This arm carries one rotor of a folding quadcopter. Datum: hinge axis, x toward the motor, y left looking outward, z from the ground; mm.

It turns on a 5.55 post between thrust rings at z 34.15 and 41.1. A fixed tube, 10.4 across, rises round the post to z 38.1. Two sprung noses in it, at 0 and 180 degrees, 4 to 5.2 from the axis, press up with 10.7 N near z 38.9; they must hold the arm open and folded. A wall end at x -3, y 8.8 to 9.9, is the open stop. It folds clockwise, by 120 or 139 degrees. Above z 41.25 a fixed housing, rounded at 9.5 about the axis, runs back toward -x with one side at y -9.5; the folded arm's root lies under it.

The motor, 18 across, seats at x 51, z 39.5 on three M1.6 screws, 10 circle. Its three 0.8 wires run to the hinge. A cover closes the underside, with a 1.7 screw at x 20, z 36.7. It carries the leg, and two of the motor's screws, those at 120 and 240 degrees, clamp it under the cup's floor at z 38.4.

Landing: 12 N up at x 55. Hand: 15 N sideways at the motor. 120,000 a year.

Wires inside and a cover below suggest a channel open downward, which also moulds without slides. PC-ABS takes the knocks.

The arm is 16 wide at the eye and 14 at the cup. Near the eye it is only 6.7 high, to pass between the thrust rings and, when folded, under the housing. Landing gives about 12 x 47 = 564 N mm there; on a section modulus of some 31 mm³ that is 18 MPa. The side walls are therefore 1.6 thick at the root and thin out to 1.1 at x 28. Further out the roof rises to a ridge at z 44.4.

Two lobes under the eye meet the noses. When the arm is open they rest on ramps of 34 degrees, which hold 10.7 x 4.6 x 0.67 = 33 N mm before friction. The far ramps press it against either folded stop. A lug beside the eye meets the wall end.

The cup leaves 0.75 round the turning motor and has a floor of 1.1. A hole toward the arm lets the wires out.

The part in CadQuery (millimetres):

```python
"""Arm B."""

import math
import cadquery as cq

WALL = 1.1
THIN = 1.0
DRAFT = 1.0
BOSS_D, BOSS_DRAFT = 3.6, 0.6
SCREW, MOTOR_SCREW = 1.7, 1.6
PILOT = {SCREW: 1.35}  # cored for thread-forming screws
ARM_L = 51
FOLD = {"rear": 139}
STUB_R = 9.5
STOP_X = -3
ARM_R, ARM_TAPER, ARM_Z, EAVE_Z, RIDGE = 8, 1.2, (34.3, 41), 41.3, (3, 44.4)
CUP_D = 22
CUP_Z = (36, 46.2)
MOTOR_Z = 39.5
COVER_SCREW_X = 20
COVER_TOWER_Z = 36.7
ROOT_X = (-1.5, 3, 28)  # the arm's walls swell from the eye, and thin out again toward the cup
POST_D = 5.6
PLAY = 0.2
GUIDE_D = (8, 10.4)
LOBE_Z, LOBE_ANGLES = (38.35, 39.9), ((14, 104), (-15, 139))  # at a lobe's crest and at its root
EYE_RIBS, EYE_RIB_Z = (45, 95, 215, 275), 37.5
BELL_D = 18
MOTOR_PCD = 10
MOTOR_HOLES = (0, 120, 240)  # degrees from the arm's end


def tan(degrees):
    return math.tan(math.radians(degrees))


def polar(r, degrees):
    return r * math.cos(math.radians(degrees)), r * math.sin(math.radians(degrees))


def oblong(w, l, x=0, y=0):
    return [(x - w / 2, y - l / 2), (x + w / 2, y - l / 2), (x + w / 2, y + l / 2), (x - w / 2, y + l / 2)]


def moved_in(plan, by):
    """An anticlockwise plan with its edges moved inward."""
    edges = []
    for a, b in zip(plan, [*plan[1:], plan[0]]):
        n = cq.Vector(a[1] - b[1], b[0] - a[0]).normalized()
        edges.append((n.x, n.y, n.x * a[0] + n.y * a[1] + by))
    return [((c * e - b * f) / (a * e - b * d), (a * f - c * d) / (a * e - b * d)) for (a, b, c), (d, e, f) in zip([edges[-1], *edges], edges)]


def outline(plan, z):
    return cq.Wire.makePolygon([cq.Vector(x, y, z) for x, y in plan], close=True)


def loft(wires):
    return cq.Workplane(obj=cq.Solid.makeLoft(wires, True))


def drafted(plan, z0, z1, lean=DRAFT, inset=0):
    """A block on a plan at z0 that narrows toward z1."""
    by = inset * math.hypot(1, tan(lean))
    return loft([outline(moved_in(plan, by), z0), outline(moved_in(plan, by + abs(z1 - z0) * tan(lean)), z1)])


def peg(d, z0, z1, x=0, y=0, lean=BOSS_DRAFT):
    """A round boss or core of diameter d at z1 that widens toward z0."""
    base, way, h = cq.Vector(x, y, z0), cq.Vector(0, 0, z1 - z0), abs(z1 - z0)
    if lean:
        return cq.Workplane(obj=cq.Solid.makeCone(d / 2 + h * tan(lean), d / 2, h, base, way))
    return cq.Workplane(obj=cq.Solid.makeCylinder(d / 2, h, base, way))


def sector(a, b, z, r=12):
    """A wedge of a plan about the origin, from angle a to angle b."""
    return outline([(0, 0), polar(r, a), polar(r, (a + b) / 2), polar(r, b)], z)


def bevel(a, b, z, lean, inset=0):
    """The plane through the edge a to b of a plan at height z, leaning inward; its normal points out."""
    out = cq.Vector(b[1] - a[1], a[0] - b[0]).normalized()
    normal = (out + cq.Vector(0, 0, tan(lean))).normalized()
    return cq.Plane(cq.Vector(*a, z) - normal * inset, normal=normal)


def pilot(screw, z0, z1, x=0, y=0):
    """A screw's cored hole from z0 up to z1, with a lead-in."""
    r, taper = PILOT[screw] / 2, (z1 - z0) * tan(BOSS_DRAFT)
    section = [(0, z0), (r + 0.2, z0), (r + taper / 3, z0 + 0.3), (r - taper * 2 / 3, z1), (0, z1)]
    return cq.Workplane("XZ", origin=(x, y, 0)).polyline(section).close().revolve(360, (0, 0, 0), (0, 1, 0))


def arm_plan(z, inset=0):
    """The arm's outline at height z: the eye, and sides that close in toward the cup."""
    r, length = ARM_R - inset - abs(z - CUP_Z[0]) * tan(DRAFT), ARM_L - 4
    x, y = polar(r, 90 - ARM_TAPER)
    end = y - (length - x) * tan(ARM_TAPER)
    return (
        cq.Workplane("XY", origin=(0, 0, z))
        .moveTo(x, -y)
        .threePointArc((-r, 0), (x, y))
        .lineTo(length, end)
        .lineTo(length, -end)
        .close()
        .val()
    )


def beam(inset=0):
    """The arm between hinge and cup: a ridged roof that steps down where the fixed housing lies over it when folded."""
    top = arm_plan(RIDGE[1] + 1, inset)
    if inset:
        low = ARM_Z[0] - 1
        body = loft([arm_plan(low, inset - 2 * (CUP_Z[0] - low) * tan(DRAFT)), top])
    else:
        body = loft([arm_plan(ARM_Z[0]), arm_plan(CUP_Z[0]), top])
    for side in (1, -1):
        a, b = (0, side * ARM_R), (ARM_L, side * (ARM_R - ARM_L * tan(ARM_TAPER)))
        lean = math.degrees(math.atan2(ARM_R - 0.4 - side * RIDGE[0], RIDGE[1] - EAVE_Z))
        plane = bevel(*((b, a) if side > 0 else (a, b)), EAVE_Z, lean, inset)
        body = body.cut(cq.Workplane(plane).rect(300, 300).extrude(100))
    cheek = drafted(oblong(80, 2 * STUB_R + 1, -10, 0), ARM_Z[1] - inset, RIDGE[1] + 2, -25, inset=-inset * 0.6)
    return body.cut(cheek.rotate((0, 0, 0), (0, 0, 1), FOLD["rear"]))


def channel(x):
    """Half the arm's inside width."""
    return ARM_R - WALL - x * tan(ARM_TAPER)


def wire_way():
    """Where the motor's wires leave the cup."""
    return drafted(oblong(6, 4.4, ARM_L - CUP_D / 2 + 0.8), ARM_Z[0] - 1, MOTOR_Z + 1.9)


arm = beam().cut(beam(WALL)).cut(peg(CUP_D + 0.2, ARM_Z[0] - 1, CUP_Z[0], ARM_L, 0, 0))
core = beam(WALL / 2)
x0, x1, x2 = ROOT_X
swell = drafted([(x0, channel(0)), (x1, channel(x2)), (x2, channel(x2)), (x2, ARM_R), (x0, ARM_R)], ARM_Z[0], RIDGE[1], -DRAFT)
for side in (swell, swell.mirror("XZ")):
    arm = arm.union(side.intersect(core))

# motor cup
arm = (
    arm.union(peg(CUP_D - 0.3, *CUP_Z, ARM_L, 0, 0.8))
    .cut(peg(BELL_D + 1.5, CUP_Z[1] + 1, MOTOR_Z, ARM_L))
    .cut(peg(CUP_D - 2 * WALL - 0.1, CUP_Z[0] - 1, MOTOR_Z - WALL, ARM_L))
)
motor_holes = (
    cq.Workplane("XY", origin=(ARM_L, 0, MOTOR_Z - 2))
    .circle(2.2)
    .pushPoints([polar(MOTOR_PCD / 2, angle) for angle in MOTOR_HOLES])
    .circle(MOTOR_SCREW / 2 + 0.1)
    .extrude(3)
)
arm = arm.cut(motor_holes)

# the lug that stops the open arm against the housing's wall end
lug = [(STOP_X + 0.08, ARM_R - 1.15), (2, ARM_R - 0.8), (2, STUB_R - 0.3), (STOP_X + 0.08, STUB_R + 0.3)]
arm = arm.union(drafted(lug, ARM_Z[0], ARM_Z[1], 0.5))

# journal, with two lobes for the detent: at the open stop the sprung noses ride on ramps of 34 degrees,
# and at either folded stop on ramps of 30, so that the spring presses the arm against the stop
roof, recess = ARM_Z[1] - WALL / 2, LOBE_Z[0] + 0.3
lobe = loft([sector(*angles, z) for angles, z in zip(LOBE_ANGLES, LOBE_Z)])
lobe = lobe.intersect(peg(GUIDE_D[1], roof, LOBE_Z[0] - 1, lean=0))
arm = (
    arm.union(peg(GUIDE_D[0] - 0.4, roof, recess, lean=0))
    .union(lobe)
    .union(lobe.rotate((0, 0, 0), (0, 0, 1), 180))
    .cut(peg(GUIDE_D[0] - 0.1, ARM_Z[0], recess, lean=0))
)

# four ribs centre the eye on the fixed tube until the post is in
inner, outer = GUIDE_D[1] / 2 + PLAY, ARM_R - 0.8
rib = drafted(oblong(outer - inner, THIN, (inner + outer) / 2), roof, EYE_RIB_Z, 0.5).union(
    drafted(oblong(1.6, THIN, inner), roof, LOBE_Z[0], 0.5)
)
for angle in EYE_RIBS:
    arm = arm.union(rib.rotate((0, 0, 0), (0, 0, 1), angle))
arm = arm.cut(peg(POST_D + PLAY, ARM_Z[0], ARM_Z[1] + 1, lean=0)).cut(peg(POST_D + PLAY, ARM_Z[1] + 0.1, ARM_Z[1] - 0.3, lean=45))

arm = (
    arm.union(peg(BOSS_D, RIDGE[1], COVER_TOWER_Z, COVER_SCREW_X).intersect(core))
    .cut(wire_way())
    .cut(pilot(SCREW, COVER_TOWER_Z, COVER_TOWER_Z + 4.6, COVER_SCREW_X))
)

result = arm
```
